- Purpose: shield the body of a safety laser scanner at the tail of a driverless truck from shoes, pallets and trolleys.
- The scanner stands on a 25 mm steel bumper plate. Its body is 60 x 60 mm and 50 mm high; above that its head looks out over 270° and must not be covered.
- The status lamps on the body's rear face lie in a field 36 mm wide, from 0.5 to 22.5 mm above the plate, and must stay in sight from behind.
- Datum: the scanner's centre. The plate's rear edge is 41 mm behind it, curving forward to 38 mm at 90 mm to either side.
- The outer face of the truck's skirt lies about 18 mm ahead of the datum, measured 88 mm to either side. Up to 62 mm above the plate it is cut open there, well past 88 mm on both sides.
- Room is needed beside the body for a hand and a cable.
- Dry indoor floors, occasional slow knocks.
- 300 a year.

A low wall on three sides is enough, since the truck itself lies on the fourth. I bend it as a U from one strip of 4 mm S235, with two bends of 4 mm inner radius, and weld it to the bumper plate.

Height is 42 mm, so the wall ends 8 mm below the scanner's head and its view stays free. The rear wall's outer face is 36 mm behind the scanner's centre. That leaves 2 mm to the body and keeps the guard inside the plate's edge, also at its corners, so the plate meets an obstacle first.

The U is 180 mm wide outside, which gives 56 mm beside the body for cable and fingers. Its arms end just short of the line of the skirt's face. A notch 70 mm wide and 16 mm deep is cut in the top of the rear wall, for the sight of the scanner's lamps. As drawn it misses them: seen level, it shows only what lies more than 26 mm above the plate, and the lamps end at 22.5 mm. In place of the notch, the rear wall must get a window 36 mm wide and 30 mm high, open at its foot. That leaves a 12 mm bar above the window, and shows the lamps both level and from 45° above, where the bar hides only what lies higher than 24 mm. The piece is small enough to tumble, which breaks all its edges before painting.

The part in CadQuery (millimetres):

```python
"""Scanner guard, in the truck's coordinates: the scanner's centre is at x = 0, y = -328, the rear lies toward -y, and z = 0 is the bumper plate's top."""

import cadquery as cq

thickness = 4
radius = 4  # inside the bends


def block(x, y, z):
    return (
        cq.Workplane("XY", origin=(0, 0, z[0]))
        .moveTo((x[0] + x[1]) / 2, (y[0] + y[1]) / 2)
        .rect(x[1] - x[0], y[1] - y[0])
        .extrude(z[1] - z[0])
    )


outside = block((-90, 90), (-364, -310.5), (0, 42)).faces("<Y").edges("|Z").fillet(radius + thickness)
inside = block((-86, 86), (-360, -300), (0, 42)).faces("<Y").edges("|Z").fillet(radius)

guard = outside.cut(inside).cut(block((-35, 35), (-375, -355), (26, 42)))

result = guard
```
